Turning the stem of a DN50 gate valve must lift and lower its wedge, and this nut is the link. The stem has a left-hand Tr18x4 thread in stainless steel. The nut lies loose in a rubber-lined window of the wedge, 39 mm wide and 22.5 mm high, open toward both pipe ends, where the valve's chamber leaves 41 mm at its narrowest. A 20 mm passage for the stem runs through the window's floor and roof.

The window alone must stop the nut from turning, against about 23 N·m. It pushes or pulls with 3.5 kN in normal work and 13 kN at worst, and the rubber it bears on should see less than 20 MPa. The wedge must be free to shift a little. It is worked once a year, in water or sewage, with grease for life, and 5,000 are made a year.

Brass runs on stainless steel without seizing, even after years of standing, and hot forging gives the block its shape with little waste. CW617N forges well; it isn't a dezincification-resistant grade, so aggressive water remains a risk.

The block is 38 x 36 x 22 mm, with 0.5 mm of play at each side of the window. Its two flat sides, 36 mm long, stop it turning. Its top and bottom each bear on about 770 mm² round the passage: 13,000 / 770 = 17 MPa on the rubber.

The height gives a thread 1.2 diameters long. About four full turns, each with 100 mm² of flank, carry 13 kN at some 32 MPa. The sides have 3° of draft from the middle, where the dies part, and the edges are rounded at 1.5 mm to spare the rubber. Forged dimples at both ends guide the drill and chamfer the thread.

The part in CadQuery (millimetres):

```python
"""Stem nut."""

from math import radians, tan
import cadquery as cq

JOINT = 98
SHOULDER = 42.5
STEM_TIP = -112
THRUST_T = 1.5
TR_PITCH = 4
TR_BORE = 14
TR_NUT_D = 18.5
TR_NUT_GAP = 1.4
NUT_X = 19
NUT_Y = 18
NUT_Z = 33
NUT_H = 22
FORGE_DRAFT = 3
WHEEL_TURN = -43
COLLAR = JOINT + SHOULDER + THRUST_T
NUT_PHASE = (COLLAR + STEM_TIP - NUT_Z + TR_PITCH * (0.5 + WHEEL_TURN / 360)) % TR_PITCH  # the nut's groove lies on the stem's crest


def rise(run, angle):
    return run * tan(radians(angle))


def thread_turn(floor, mouth, gap):
    """One left-hand turn of a 30 degree groove, which starts on +x at z = 0."""
    wide = gap / 2 + rise(abs(mouth - floor), 15)
    helix = cq.Wire.makeHelix(TR_PITCH, TR_PITCH, TR_BORE / 2, lefthand=True)
    return (
        cq.Workplane("XZ")
        .polyline([(floor, -gap / 2), (mouth, -wide), (mouth, wide), (floor, gap / 2)])
        .close()
        .sweep(cq.Workplane(obj=helix), isFrenet=True)
    )


def nut_forging():
    outline = cq.Sketch().rect(2 * NUT_X, 2 * NUT_Y).vertices().fillet(3)
    body = (
        cq.Workplane("XY", origin=(0, 0, NUT_H / 2))
        .placeSketch(outline)
        .extrude(NUT_H / 2, both=True, taper=FORGE_DRAFT)
        .faces("<Z or >Z")
        .edges()
        .fillet(1.5)
    )
    for z, direction in ((0, 1), (NUT_H, -1)):  # dimples, which chamfer the thread's ends
        dimple = cq.Solid.makeCone(
            TR_NUT_D / 2 + 0.25,
            TR_BORE / 2 - 1,
            3.5,
            pnt=cq.Vector(0, 0, z),
            dir=cq.Vector(0, 0, direction),
        )
        body = body.cut(cq.Workplane(obj=dimple))
    return body


groove = thread_turn(TR_NUT_D / 2, TR_BORE / 2 - 0.3, TR_NUT_GAP)
part = nut_forging().faces(">Z").workplane().hole(TR_BORE)
for k in range(-2, NUT_H // TR_PITCH + 1):
    part = part.cut(groove.translate((0, 0, NUT_PHASE + k * TR_PITCH)))

result = part
```
